On a circuit board with copper on one side only, a connection has to pass over other tracks, from one 0.8 mm hole to another 22.86 mm away. The board is 1.6 mm thick and soldered by hand from below; another, insulated conductor crosses this one 4.45 mm from its middle, with its underside 0.75 mm above the board. The current is small, nothing pulls on the connection, and each of 500 boards a year has one.

Nothing conducting lies on the board's top under this connection, so it can be bare. A length of 0.6 mm tinned copper wire, bent into a staple, is enough and solders readily.

The legs are 22.86 mm apart, nine steps of the 2.54 mm grid, and pass through the 0.8 mm holes with 0.2 mm to spare. They end 3 mm below the board's top, which leaves 1.4 mm for the joint.

The span lies only 0.05 mm above the board. Its top is then at 0.65 mm, and the crossing conductor clears it by 0.1 mm. Tight bends, 0.4 mm at the wire's centre line, keep the span flat almost to the holes. Soft copper takes them in one bend.

CAD program (build123d, mm):

```python
"""Long link."""

from build123d import *

GRID = 2.54
LEG_L = 3
LINK_D = 0.6
LINKS = {  # centre, span, direction
    "Long link": ((77.8, 0), 9 * GRID, 90),
    "Far link": ((81, 6.6), 3 * GRID, 90),
    "Near link": ((81, -3.8), 3 * GRID, 90),
    "Red link": ((74.8, -4.45), 3.5 * GRID, 0),
}
name = "Long link"
height = LINK_D / 2 + 0.05

half = LINKS[name][1] / 2
with BuildPart() as link:
    with BuildLine(Plane.XZ):
        FilletPolyline((-half, -LEG_L), (-half, height), (half, height), (half, -LEG_L), radius=0.4)
    with BuildSketch(Plane.XY.offset(-LEG_L)):
        with Locations((-half, 0)):
            Circle(LINK_D / 2)
    sweep()

result = link.part
```
